This piece joins a thin post to a thicker hoop at the left shoulder of a cart's front hoop. Heights are from the floor; sideways sizes are from the hoop's outer face, depths from its front face.

Above it, a 50 x 50 x 3 tube leans inward at 35 degrees from upright; the outer faces must meet at 735 mm. Below it, a 30 x 30 x 2 post stands with its centre 18 mm in from both outer and front face, and ends at 678 mm. A thin shield lies on the front and needs an M5 thread at 688 mm height, 28 mm in; its back can't be reached.

A rider leaning on the hoop puts about 400 N down through it. Wet, with spray chemicals. One per cart, 25 carts a year.

A short length of the hoop's own tube, 50 x 50 x 3 in S235, does the job. The post's centre lies 18 mm from both faces, which is 3 mm of wall plus half of 30 mm. So the post nests in the tube's inside corner and needs no adapter plate.

The top is mitred at 17.5 degrees, half the lean, to meet the sloping tube. The lower end is square at 664 mm, so the post reaches 14 mm inside and can be welded to the two walls it touches. That leaves the stub 71 mm tall on its outer face and 55 mm on its inner one.

For the shield, a 7 mm hole in the front wall takes an M5 rivet nut. It sits 24 mm above the lower end, so its edge is 6.5 mm above the post's top. The 400 N come down at most 93 mm inward of the stub's middle, at the top of the sloping tube. Even if the stub took that whole moment, 37 N m, bending (4.8 MPa) and compression (0.7 MPa) would stay below 6 MPa, and S235 yields at 235 MPa. It is sawn, drilled in a jig, and coated with the frame.

The part in build123d (millimetres):

```python
"""Hoop stub, lying down: x runs up from its lower end, 664 mm above the floor; y runs inward and z backward from the tube's middle."""

from collections import namedtuple
from math import atan2, cos, degrees, radians, sin, tan
from build123d import *

UP = (0, 0, 1)
ADD, CUT = Mode.ADD, Mode.SUBTRACT
Bore = namedtuple("Bore", "at way d depth pitch sink", defaults=(0, 0))  # a pitch makes it a thread; sink: a countersink's diameter
Tube = namedtuple("Tube", "w h wall r length start end", defaults=(0, 0))  # start, end: mitres
RIVET_NUT = {5: (7, 11), 8: (11, 15)}  # hole, length as set
HALF = 300
TUBE, WALL, TUBE_R = 50, 3, 6
RAIL_TOP = 735
HOOP_TOP = 885
SIDE_X = HALF - TUBE / 2
NOSE_CUT = 105
STUB_UNDER = 664
SHIELD_SCREWS = [(-140, 852), (130, 852), (-272, 688), (260, 688)]


def polar(r, angle):
    return r * cos(radians(angle)), r * sin(radians(angle))


def facing(at, way, x=None):
    return Location(Plane(at, x_dir=x, z_dir=way))


def peg(at, way, d, length, mode=ADD):
    with Locations(facing(at, way)):
        Cylinder(d / 2, length, align=(Align.CENTER, Align.CENTER, Align.MIN), mode=mode)


def bores(holes):
    for hole in holes:
        peg(hole.at, hole.way, hole.d, hole.depth, CUT)
        if hole.sink:
            with Locations(facing(hole.at, hole.way)):
                Cone(hole.sink / 2, 0, hole.sink / 2, align=(Align.CENTER, Align.CENTER, Align.MIN), mode=CUT)


def sawn(tube, holes=()):
    """Hollow section along x from 0, mitred about z."""
    with BuildPart() as piece:
        with BuildSketch(Plane.YZ.offset(-tube.w)):
            RectangleRounded(tube.w, tube.h, tube.r)
            RectangleRounded(tube.w - 2 * tube.wall, tube.h - 2 * tube.wall, tube.r - tube.wall, mode=CUT)
        extrude(amount=tube.length + 2 * tube.w)
        split(bisect_by=Plane((0, 0, 0), z_dir=polar(1, -tube.start)), keep=Keep.TOP)
        split(bisect_by=Plane((tube.length, 0, 0), z_dir=polar(1, -tube.end)), keep=Keep.BOTTOM)
        bores(holes)
    return piece.part


def frame_tube(length, start=0, end=0):
    return Tube(TUBE, TUBE, WALL, TUBE_R, length, start, end)


def nut_hole(x, across, way, d, size=TUBE, wall=WALL):
    """A hole in one wall for a rivet nut."""
    return Bore(tuple(Vector(x, across, 0) - Vector(way) * size / 2), way, RIVET_NUT[d][0], wall)


HOOP_LEAN = degrees(atan2(NOSE_CUT, HOOP_TOP - RAIL_TOP))
KNEE_MITRE = HOOP_LEAN / 2
KNEE = (SIDE_X, RAIL_TOP - TUBE / 2 * tan(radians(KNEE_MITRE)))
HOOP_STUB = frame_tube(KNEE[1] - STUB_UNDER, 0, -KNEE_MITRE), [nut_hole(SHIELD_SCREWS[2][1] - STUB_UNDER, SIDE_X + SHIELD_SCREWS[2][0], UP, 5)]

result = sawn(*HOOP_STUB)
```
